- Holds a cabinet's earth bar off its mounting panel, one at each end of the bar; 300 a year.
- Datum: the panel's face.
- Panel: 3 mm steel, tapped M5. The screw is 20 mm long, passes through bar and spacer, and must use the panel's full thread. It is tightened to 3 N m.
- Bar: 15 × 6 mm brass. The tips of its terminal screws stand 1 mm out of its back.
- Nearly half of the bar lies inside a plastic wire duct with a 2 mm floor on the panel. The screw tips must stay clear of that floor. One spacer stands in a 12 mm hole through it.
- Dry cabinet air, up to 40 °C.

A plain turned bush does this job. I make it from free-cutting brass, which turns quickly and needs no plating in a dry cabinet.

- **Height, 8 mm:** the terminal screws' tips end 5 mm above the duct's floor. The limit the other way is 20 − 6 − 3 = 11 mm, beyond which the screw would no longer fill the panel's thread.
- **Outside, 10 mm:** 1 mm of play all round in the duct's hole, and narrower than the 15 mm bar.
- **Bore, 5.5 mm:** normal clearance for M5.
- **Pressure:** 3 N m gives about 3 / (0.2 × 0.005 m) = 3000 N. The smallest seat is the end with the 0.5 mm chamfer, 9 mm outside and 40 mm² in area, so 75 MPa. Brass carries that without setting, and the screw stays tight.

The model, in CadQuery:

```python
"""Earth bar spacer."""

import cadquery as cq

EDGE_BREAK = 0.5
EARTH_SPACER = 8
EARTH_SPACER_D = 10
CLEAR = {3: 3.4, 4: 4.5, 5: 5.5, 6: 6.6, 8: 9, 10: 11}  # ISO 273

outer = EARTH_SPACER_D
bore = CLEAR[5]
height = EARTH_SPACER

result = (
    cq.Workplane("XY")
    .circle(outer / 2)
    .extrude(height)
    .faces(">Z")
    .edges()
    .chamfer(EDGE_BREAK)
    .faces(">Z")
    .workplane(origin=(0, 0, height))
    .hole(bore)
)
```
